- Joins a gear motor to the end of a frame beam, with the track sprocket on the motor's shaft just outboard.
- Datum: the shaft's axis on the gearbox face; X toward the beam, Y up, Z outboard.
- Gearbox: pilot 45 mm across and 4.5 high; four M6 fasteners on a 112 mm circle at 35°, 92°, 252° and 309° from X.
- Beam: its outer face lies in the gearbox face's plane, from X 57 onward, Y −46 to 14. Two 6 mm spring pins at X 69 and 109, Y −16.3.
- The sprocket's hub starts at Z 8 and is 32 mm across there; the sprocket's inner disc starts at Z 18.2. Belt lugs sweep round the axis at a radius of 73 mm.
- Loads: 925 N of belt pull along X at Z 40; 30 N m of shaft torque.
- Mud and splashes.
- Needed: 600 a year, left and right.

The hub would turn freely inside the pilot hole, so it sets no limit to the thickness. The M6 cap heads do: they stand 6 mm high under the sprocket's inner disc, which leaves less than 12.2 mm. I take 6.35 mm S235 plate, which keeps 5.9 mm between heads and disc and carries the belt pull at about a quarter of its yield strength, as the next sum shows.

The pull acts 36.8 mm from the plate's middle, so it bends the plate with 34 N m where the beam ends. The plate is 84 mm high there: 34,000 / 566 mm³ = 60 MPa.

Round the shaft the outline is an arc of 65 mm radius. That leaves 8 mm to the lugs and 5.7 mm of metal outside the bolt holes. The plate then laps 63 mm along the beam for welding.

It is laser-cut flat, with a 45.3 mm pilot hole that centres the gearbox. The two pin holes are drilled to 6 mm, since they set the shaft's position while the plate is welded. Having no bends or countersinks, one plate fits both sides.

The model, in build123d:

```python
"""Motor plate."""

from math import cos, pi, radians, sin
from build123d import *

UP = (Align.CENTER, Align.CENTER, Align.MIN)
HEAVY = 6.35
M6_HOLE = 6.6
PITCH = 58
CLEAT_H = 19
TEETH = 10
SPROCKET_R = TEETH * PITCH / (2 * pi)
DRIVE_Y, DRIVE_Z = -205, SPROCKET_R + CLEAT_H
BEAM_H = 60
FLOOR_Z = 65
BEAM_Z = FLOOR_Z + BEAM_H / 2
PLATE_R, PLATE_REAR, PLATE_TOP = 65, -85, 146
PIN_D = 6
PIN_YS = (-136, -96)
MOTOR_RISE = 8
PILOT_D = 45
PILOT_PLAY = 0.3
EAR_R = 56
BOLT_ANGLES = (137, -137)
SCREW_ANGLES = (80, -80)


def polar(radius, angle):
    return radius * cos(radians(angle)), radius * sin(radians(angle))


PLATE_PINS = [(y - DRIVE_Y, BEAM_Z - DRIVE_Z) for y in PIN_YS]


def motor_plate_blank():
    """The sprocket's axis is the origin; X points along the vehicle toward the beam, and Y is up."""
    rear, top, bottom = PLATE_REAR - DRIVE_Y, PLATE_TOP - DRIVE_Z, FLOOR_Z + 6 - DRIVE_Z
    with BuildPart() as plate:
        with BuildSketch() as outline:
            with BuildLine():
                ThreePointArc(polar(PLATE_R, 60), (-PLATE_R, 0), polar(PLATE_R, -60))
                Polyline(polar(PLATE_R, -60), (60, bottom), (rear, bottom), (rear, top), (70, top), polar(PLATE_R, 60))
            make_face()
            fillet(outline.vertices().group_by(Axis.X)[-1], 6)
            Circle((PILOT_D + PILOT_PLAY) / 2, mode=Mode.SUBTRACT)
            with Locations([polar(EAR_R, 180 - MOTOR_RISE + angle) for angle in BOLT_ANGLES + SCREW_ANGLES]):
                Circle(M6_HOLE / 2, mode=Mode.SUBTRACT)
        extrude(amount=HEAVY)
    return plate.part


with BuildPart() as plate:
    add(motor_plate_blank())
    with Locations(PLATE_PINS):
        Cylinder(PIN_D / 2, HEAVY, align=UP, mode=Mode.SUBTRACT)

result = plate.part
```
